A catapult pushes a drone forwards through a cross bar low in its fuselage. This frame stands just ahead of the bar and helps pass the push to the shell and floor. Datum: centre line, and ground under the belly.

Requirements:

- Fit a shell 158 mm wide inside, from 2.1 to 159 mm high, with rounded corners.
- Clear seam tapes 20 mm wide and 1 mm thick at top and bottom.
- Take the bar's front edge, from 9.5 to 13.5 mm high, across the full width. Push: 471 N, half on each end of the bar, outside the shell.
- Lap with two fore-and-aft bearers, 2 mm thick, 25 mm each side, meeting at height 24 mm; and with a central keel, 1.5 mm thick, meeting at 16.3 mm.
- Support a floor 110 mm wide at height 43 mm, which runs through with cables above it.
- Survive damp, -15 to +35 °C.
- 120 a year.

The bar lies against about 136 mm of the frame's width over its 4 mm height, so 471 N makes 0.87 MPa of bearing pressure on average. The catapult pushes on the bar's ends, so the frame's outer parts take most of it: 236 N on the last 20 mm at each side makes 2.9 MPa, still under the 6 MPa or so at which birch plywood crushes across its faces. The push acts across the plate's thin direction, though, and the plate would bend if it stood alone. It is therefore locked to the two bearers and the keel by half laps, and bonded to the floor and shell.

Laser-cut plywood, 3 mm thick and varnished, suits these slots. The bearer slots are 2.2 mm wide and open downwards, so the bearers slide in from below.

A window 112 mm wide, from 43 to 140 mm high, lets the floor and cables through, and its lower edge is the floor's seat. Shallow notches clear the seam tapes. Two 16 mm holes save a little weight outboard of the bearers.

CAD program (FreeCAD, mm):

```python
"""Launch frame. The launch bar bears on it from behind."""

import math
import FreeCAD as App
import Part
from FreeCAD import Vector

SHELL = 1.0
GLUE = 0.1
SLOT_PLAY = 0.2
PLY, THIN_PLY = 3, 2
LENGTH, HALF_WIDTH, DECK, KEEL, NOSE_Z = 1378, 80, 160, 1, 87
DECK_SWELL, KEEL_SWELL, SIDE_SWELL = (285, 2.4), (320, 3.3), (145, 2.5)
DECK_TAPER, KEEL_TAPER, SIDE_TAPER = (650, 2), (580, 2.1), (605, 2)
TAIL_DECK, TAIL_KEEL, TAIL_HALF = 96, 71, 32
SQUARENESS, NOSE_SQUARENESS, TAIL_SQUARENESS = 7, 3.6, 4.3
CROWN = 0.045  # deck and belly fall away from the seam, which is the halves' draft
TAPE_W = 20
TAPE_T = 1
KEEL_T = 1.5
KEEL_EDGE, LAUNCH_KEEL_LAP = SHELL + TAPE_T + 2 * GLUE, 13  # a web's depth under the skin, and what it keeps where it laps a frame
LAUNCH_FRAME_Y = 269.5
SILL = 43  # the floor lies on the frame at this height
FLOOR_HALF = 55
BEARER_X = 25
BEARER_LAP = 24
FRAME_HOLE_D = 16


def window(u0, u1, v0, v1, radius=0):
    """A rectangular cutter between these edges, right through the frame."""
    box = Part.makeBox(u1 - u0, 2 * PLY, v1 - v0, Vector(u0, -PLY, v0))
    if radius:
        box = box.makeFillet(radius, [e for e in box.Edges if e.BoundBox.YLength > PLY])
    return box


def holes(places, d):
    return [Part.makeCylinder(d / 2, 2 * PLY, Vector(x, -PLY, z), Vector(0, 1, 0)) for x, z in places]


def plate(face, thickness):
    """A flat piece, centred on its face."""
    half = Vector(0, thickness / 2, 0)
    return face.extrude(half).fuse(face.extrude(-half))


def curve(points):
    spline = Part.BSplineCurve()
    spline.interpolate(Points=points, Parameters=[float(k) for k in range(len(points))])
    return spline.toShape()


def ring(points):
    """A closed wire through points that end where they began, in four arcs."""
    quarter = len(points) // 4
    return Part.Wire([curve(points[k * quarter:(k + 1) * quarter + 1]) for k in range(4)])


def steps(first, last, count):
    return [first + (last - first) * k / count for k in range(count + 1)]


def hull_surface(y, turn):
    """The outer skin at station y, so many degrees round from the middle of the deck."""
    def swell(length, fullness):
        return math.sqrt(1 - (1 - min(y / length, 1)) ** fullness)

    def taper(start, power):
        return (max(y - start, 0) / (LENGTH - start)) ** power

    top = NOSE_Z + (DECK - NOSE_Z) * swell(*DECK_SWELL) - (DECK - TAIL_DECK) * taper(*DECK_TAPER)
    bottom = NOSE_Z - (NOSE_Z - KEEL) * swell(*KEEL_SWELL) + (TAIL_KEEL - KEEL) * taper(*KEEL_TAPER)
    half = HALF_WIDTH * swell(*SIDE_SWELL) - (HALF_WIDTH - TAIL_HALF) * taper(*SIDE_TAPER)
    n = SQUARENESS - (SQUARENESS - NOSE_SQUARENESS) * max(1 - y / 300, 0) ** 3 - (SQUARENESS - TAIL_SQUARENESS) * taper(700, 2)
    across, up = math.sin(math.radians(turn)), math.cos(math.radians(turn))
    reach = (abs(across) ** n + abs(up) ** n) ** (-1 / n)
    x = half * reach * across
    high = (top - bottom) / 2 - CROWN * abs(x)
    return Vector(x, y, (top + bottom) / 2 + high * reach * up)


def hull_normal(y, turn):
    here = hull_surface(y, turn)
    normal = (hull_surface(y, turn + 0.01) - hull_surface(y, turn - 0.01)).cross(hull_surface(y + 0.01, turn) - here)
    return normal / normal.Length


def hull_point(y, turn, inset=0.0):
    return hull_surface(y, turn) - hull_normal(y, turn) * inset


def deck_height(y):
    return hull_surface(y, 0).z


def frame_outline(y):
    """Fits the shell at the frame's smaller face."""
    station = y - PLY / 2
    points = [hull_point(station, turn, SHELL + GLUE) for turn in steps(-180, 180, 48)]
    points[-1] = points[0]
    return Part.Face(ring([Vector(p.x, 0, p.z) for p in points]))


def keel_lap(y):
    """The height at which the frame meets the keel in their half lap."""
    return hull_point(y, 180, KEEL_EDGE + LAUNCH_KEEL_LAP).z


def tape_notches(y):
    """Room for the seam tapes, which lets water run to the drains too, and a slot for the keel."""
    half, deep, slot = TAPE_W / 2 + 1, KEEL_EDGE + 0.6, (KEEL_T + SLOT_PLAY) / 2
    return [
        window(-half, half, -10, hull_surface(y, 180).z + deep),
        window(-slot, slot, -10, keel_lap(y)),
        window(-half, half, deck_height(y) - deep, DECK + 10),
    ]


cutters = [window(-FLOOR_HALF - 1, FLOOR_HALF + 1, SILL, 140, 1)]
for x in (-BEARER_X, BEARER_X):
    cutters.append(window(x - (THIN_PLY + SLOT_PLAY) / 2, x + (THIN_PLY + SLOT_PLAY) / 2, -5, BEARER_LAP))
cutters += holes([(-46, 28), (46, 28)], FRAME_HOLE_D)
cutters += tape_notches(LAUNCH_FRAME_Y)

frame = plate(frame_outline(LAUNCH_FRAME_Y), PLY)
for cutter in cutters:
    frame = frame.cut(cutter)

result = frame
Part.show(result)
```
